- Backs the lower friction washer of a small brake on a motor shaft, and passes the clamping force to the shaft.
- The shaft is 20.01 mm thick up to z = 1.0, then tapers slightly, and steps down to 18 mm at z = 1.4. Datum: the motor bearing's end face, z = 0.
- A retaining ring in the shaft's groove fills z = 0 to 0.5 and reaches out to 22.4 mm diameter.
- The friction washer, 27 mm across, must lie at z = 1.7.
- A fixed plate surrounds the shaft with a 29.2 mm hole, up to z = 1.2.
- Clamping force 100 N; everything here turns together at up to 3,000 rpm.
- Runs dry at motor temperature. 8,000 a year.

The gap leaves a ring 1.2 mm long. What matters is that its two faces are parallel, because a tilted washer would make the brake grab once per turn. I turn it from free-cutting steel, which machines quickly, and grind it to length.

The bore is 20.1 mm, so it slides over the shaft by hand. The outside is 23 mm: just past the retaining ring's 22.4, so it uses all the support there is, and still 3.1 mm clear of the fixed plate all round. The contact on the ring is about 64 mm², so 100 N presses with 1.6 MPa and needs no hardening.

Small chamfers at the lower end help it over the shaft. The upper face keeps its full width for the washer.

The part in FreeCAD (millimetres):

```python
"""Large brake spacer. It backs the lower friction washer, and stands on the shaft's spiral ring.
The part's z = 0 is its lower face, which lies at z = 0.5 from the bearing's end face."""

import FreeCAD as App
import Part
from FreeCAD import Vector

SPACER_W = 1.5
RETAINER_T = 0.5
PLATE_LIP = 1.2

shaft_d = 20


def half_section(points):
    """A section to revolve about z, from (radius, z) corners."""
    corners = [Vector(r, 0, z) for r, z in points]
    return Part.Face(Part.makePolygon(corners + corners[:1]))


def sleeve_section(bore, d, length, c=0.2):
    """Outside and inside of a plain sleeve, with lead-ins at its lower end."""
    return [(d / 2 - c, 0), (d / 2, c), (d / 2, length)], [(bore / 2 + c, 0), (bore / 2, c), (bore / 2, length)]


outside, inside = sleeve_section(shaft_d + 0.1, shaft_d + 2 * SPACER_W, PLATE_LIP + 0.5 - RETAINER_T)
sleeve = half_section(outside + inside[::-1]).revolve(Vector(0, 0, 0), Vector(0, 0, 1), 360)

result = sleeve
Part.show(result)
```
